Students stand up to 9 kg of their own equipment on top of an outdoor robot, and this piece closes the opening there and carries that load; it comes off whenever the battery is changed. It rests on two inward flanges whose inner edges are 155 mm apart and whose M3 threads lie at x ±62, y ±82.5 from the middle of the opening, with the hull's sides at y ±90. Fixed strips bound the opening at x ±88.3, their tops 1.7 mm above the flanges, and the two tops should be level; 1,000 a year.

With all 88 N along the middle of the span, the bending moment is 88 x 155/4 = 3,400 N·mm. A flat plate of 1.5 mm DC01, 175.4 mm long, has a section modulus of 66 mm³. That gives 52 MPa, against a yield of at least 140 MPa, and a sag of about 0.7 mm. A 1 mm plate would hold too, but sag over 2 mm.

So the lid needs no ribs or folds, and its top stays flat between the screws for whatever stands on it. It is cut by laser, tumbled and powder coated.

Its length leaves 0.6 mm to the strip at each end before coating. Four countersunk screws hold it, few enough for frequent opening. Their holes are 3.4 mm, sunk to 5 mm. The heads are 5.5 mm across and stand about 0.65 mm proud, so equipment sits flat only within the 159 mm between the two rows of heads. The corners are rounded to 1 mm for the hands that lift it.

CAD program (FreeCAD, mm):

```python
"""Lid."""

import FreeCAD as App
import Part
from FreeCAD import Vector

HULL_W = 180
SHEET = 1.5
LID_L = 176
SEAM = 0.6
CORNER_R = 1  # of the lid's four corners
M3_CLEAR = 3.4
COUNTERSINK = 5
SCREW_Y = 82.5
LID_SCREW_X = 62
LID_SCREWS = [(x, y) for x in (-LID_SCREW_X, LID_SCREW_X) for y in (-SCREW_Y, SCREW_Y)]

length = LID_L - SEAM
lid = Part.makeBox(length, HULL_W, SHEET, Vector(-length / 2, -HULL_W / 2, -SHEET))
corners = [e for e in lid.Edges if e.BoundBox.ZLength > SHEET / 2]
lid = lid.makeFillet(CORNER_R, corners)

for x, y in LID_SCREWS:
    lid = lid.cut(Part.makeCylinder(M3_CLEAR / 2, SHEET + 2, Vector(x, y, -SHEET - 1)))
    # 90 degree countersink: as deep as its radius
    lid = lid.cut(Part.makeCone(0, COUNTERSINK / 2, COUNTERSINK / 2, Vector(x, y, -COUNTERSINK / 2)))

result = lid
Part.show(result)
```
